A robot arm's column has an open right shoulder, where a cable harness loops round the joint. Design the cover for it.

Datum: the shoulder axis, where it meets the column's flat seat.
- The cover continues the column's skin: a drum about the axis, 158 mm in diameter at the seat and narrowing outward by 1.3° a side, running down into a round neck of 101 to 110 mm radius, whose upright axis is 25 mm behind the datum. Hollow faces cut off the neck's front and back, with edges rounded by 12 mm. At the seat's level their curves run (forward, up) through (48, −134), (45, −100), (53, −50) and through (−89, −125), (−83, −70), (−75, −4).
- A ledge ends the seat 150 mm below the datum.
- M4 threads in the seat (forward, up): (5, 73), (73, −3), (−72, −3), (38, −83), (−76, −83), (33, −142), (−79, −142).
- The harness stands up to 33 mm out from the seat.
- Spray booth: IP65, blown clean daily, knocked in transport. The surface must not hold a charge; the column is earthed.
- Taken off for every service of the joint.
- 200 a year, with no budget for a mould.

The shape is a drum blended into a neck, which sheet can't follow and which no mould may be bought for. Sintered PA12 takes the column's own surface directly, so the skin runs on without a ledge that catches powder.

The wall is 3 mm. The end face's inside lies 34 mm from the seat, just clear of the harness. The rim stands 1.3 mm off the seat on a closed-cell sponge gasket, 2 mm thick when free, and the lower edge keeps 0.3 mm from the ledge.

Nylon creeps under a screw head, so each M4 bears on a steel sleeve 5 mm long, which also sets the gasket's gap. Round each screw the shell is solid, 12.5 mm wide, with a pocket 8.5 mm wide for the head. The pockets open to the rim, so air can blow them out.

Antistatic paint covers the shell, and charge drains through sleeves and screws to the column.

The part in CadQuery (millimetres):

```python
"""Shoulder cover. The origin lies on the neck's upright axis, at the arm's mounting face; the brief's datum is at (25, -75, 400).
x points forward, z up, and -y outward from the seat."""

import math
import cadquery as cq

SHOULDER_X, SHOULDER_Z = 25, 400  # the shoulder axis (A2) from the neck's upright axis and from the arm's mounting face
DRAFT = math.tan(math.radians(1.3))
STOCK = 2.5  # left on the castings' machined faces
BOND = 0.15
SHELL_JOINT = 1.3
LIMITER = {3: (3.2, 4.4, 4), 4: (4.2, 5.6, 5)}  # steel sleeves that set this gap: bore, diameter, length

BASE_H = 201
COLUMN_Z = BASE_H + 1
BARREL_R, BARREL_Y, BARREL_EDGE = 80.5, 112, 13
NECK_R = [(104, 252), (101, 288), (109, 335), (110, SHOULDER_Z)]  # radius, height
NECK_FRONT = [(112, 216), (90, 238), (75, 266), (72, 300), (80, 350)]  # x, height
NECK_BACK = [(-112, 222), (-86, 243), (-66, 275), (-60, 330), (-52, 396)]
NECK_EDGE = 12
COVER_Y, COVER_Z, COVER_WALL = -75, 250, 3  # the shoulder cover's seat and lower edge
COVER_SCREWS = [(30, 473), (98, 397), (-47, 397), (63, 317), (-51, 317), (58, 258), (-54, 258)]
COVER_NOTCHES = (90, 0, 180, 0, 180, 0, 180)  # the way each screw's pocket opens


def drafted(outline, half):
    """An outline in x, z drawn out to both sides of y = 0; outline(y, inset) gives it narrowed by the draft."""
    wires = [outline(y, abs(y) * DRAFT) for y in (half, 0, -half)]
    return cq.Workplane(obj=cq.Solid.makeLoft(wires, True))


def block(y, z):
    """All that lies between the given limits."""
    return (
        cq.Workplane("XY")
        .box(1200, y[1] - y[0], z[1] - z[0], centered=(True, False, False))
        .translate((0, y[0], z[0]))
    )


def barrel(r, half):
    """A drum about the shoulder axis, drafted to both ends."""
    end = r - half * DRAFT
    return (
        cq.Workplane("XY", origin=(SHOULDER_X, 0, SHOULDER_Z))
        .polyline([(0, -half), (end, -half), (r, 0), (end, half), (0, half)])
        .close()
        .revolve(360, (0, 0), (0, 1))
    )


def slots(width, level, height):
    """Slots from the cover's screws out to the rim, each turned its own way, from a level above the seat."""
    sketch = cq.Workplane("XZ", origin=(0, COVER_Y - level, 0))
    for (x, z), turn in zip(COVER_SCREWS, COVER_NOTCHES):
        a = math.radians(turn)
        sketch = sketch.moveTo(x + 12 * math.cos(a), z + 12 * math.sin(a)).slot2D(24 + width, width, turn)
    return sketch.extrude(height)


def neck_outline(y, inset, bottom):
    front, back = [(x - inset, z) for x, z in NECK_FRONT], [(x + inset, z) for x, z in NECK_BACK]
    return (
        cq.Workplane("XZ", origin=(0, y, 0))
        .spline(front)
        .lineTo(front[-1][0] - 20, SHOULDER_Z - 2)
        .lineTo(*back[-1])
        .spline(back[::-1])
        .lineTo(back[0][0], bottom)
        .lineTo(front[0][0], bottom)
        .close()
        .val()
    )


def column_neck(wall=0):
    radii = [(r - wall, z) for r, z in NECK_R]
    neck = (
        cq.Workplane("YZ")
        .spline(radii, tangents=[(0, 1), (0, 1)])
        .lineTo(0, SHOULDER_Z)
        .lineTo(0, COLUMN_Z - 20)
        .lineTo(radii[0][0], COLUMN_Z - 20)
        .close()
        .revolve(360, (0, 0), (0, 1))
    )
    neck = neck.intersect(
        drafted(lambda y, inset: neck_outline(y, inset + wall, COLUMN_Z - 2 * STOCK + inset), 120)
    )

    def rising(e):
        box = e.BoundingBox()
        return box.zmin > COLUMN_Z and box.zlen > 15 and abs(e.Center().y) > 20

    return neck.edges().filter(rising).fillet(NECK_EDGE - wall)


def column_skin(wall=0):
    return (
        barrel(BARREL_R - wall, BARREL_Y - wall)
        .faces("<Y or >Y")
        .edges()
        .fillet(BARREL_EDGE - wall)
        .union(column_neck(wall))
    )


def make_shoulder_cover():
    room = (
        column_skin(COVER_WALL)
        .intersect(block(y=(-130, COVER_Y + 5), z=(COVER_Z + COVER_WALL + 0.3, 500)))
        .cut(slots(12.5, -8, 60))
    )
    grip = LIMITER[4][2]
    sleeves = (
        cq.Workplane("XZ", origin=(0, COVER_Y, 0))
        .pushPoints(COVER_SCREWS)
        .circle((LIMITER[4][1] + BOND) / 2)
        .extrude(grip)
    )
    cover = (
        column_skin()
        .intersect(block(y=(-130, COVER_Y - SHELL_JOINT), z=(COVER_Z + 0.3, 500)))
        .cut(room)
        .cut(slots(8.5, grip, 45))
        .cut(sleeves)
    )
    return cq.Workplane(obj=max(cover.solids().vals(), key=lambda s: s.Volume()))


result = make_shoulder_cover()
```
